Inside an oil-filled transformer, the middle 400 V phase lacks its last connection: from the coil's copper lead up to the stem of its bushing.

Take the M12 thread in the stem as datum. It sits in a flat upright paddle, 48 mm wide, that reaches 25 mm below the thread and 45 mm above. The lead stands straight below, 50 mm wide, with its top end 135 mm under the thread. Its contact face is parallel to the paddle's, 8 mm further forward, and looks back towards it. An earthed clamp ends 11 mm behind the paddle's face, and the star point's lead stands 26 mm in front.

The connection carries 909 A day and night in hot oil. The joint at the stem must come undone, so that the cover can be taken off the core; the one at the lead need not. We build 200 a year.

Lead and stem are in line, and their faces are 8 mm apart. A flat copper strip 8 mm thick fills that step exactly: its back lies on the stem and its front on the lead, with no bend.

It is 50 mm wide, like the lead, so the full section carries 909 / 400 = 2.3 A/mm2. The weakest place is the 13.5 mm bolt hole, where (50 - 13.5) x 8 = 292 mm2 remain, at 3.1 A/mm2.

The strip is 210 mm long. It ends 25 mm above the bolt, and at the bottom it laps the lead by 50 mm, which gives a brazed joint of 50 x 50 mm. Only the stem's end is bolted, as only that joint is ever opened.

The outline is plasma cut from ETP copper plate with 6 mm corners. The hole is drilled afterwards, and tumbling takes off the burrs that would hold the contact faces apart.

The part in OpenSCAD (millimetres):

```openscad
// Middle stem link.

$fn = 96;
eps = 0.01;

BASE_FLANGE = 65;
TANK_FLOOR = BASE_FLANGE;
TANK_FLOOR_T = 6;
SKIRT = 100;
FIN_WALL = 930;
TANK_IN = TANK_FLOOR + TANK_FLOOR_T;
RIM_Z = TANK_IN + SKIRT + FIN_WALL;
RIM_T = 10;
COVER_Z = RIM_Z + RIM_T + 5;
CORE_STEPS = [[210, 64], [190, 110], [160, 150], [120, 184], [70, 204]];  // width of the sheets, stack
CORE_WINDOW = 460;
CORE_FOOT = 20;
YOKE = CORE_STEPS[0][0];
CORE_Z = TANK_IN + CORE_FOOT + YOKE + CORE_WINDOW / 2;
LEAD = 50;
LEAD_T = 8;
LEAD_TOP = CORE_Z + 370;
STEM_BOLT_Z = COVER_Z - 80;

low = LEAD_TOP - STEM_BOLT_Z - LEAD;

module pad(size, radius) {
    offset(r = radius) offset(delta = -radius) square(size, center = true);
}

rotate([90, 0, 0])
difference() {
    translate([0, (LEAD / 2 + low) / 2, 0])
        linear_extrude(height = LEAD_T, center = true)
            pad([LEAD, LEAD / 2 - low], 6);
    cylinder(d = 13.5, h = LEAD_T + 2 * eps, center = true);
}
```
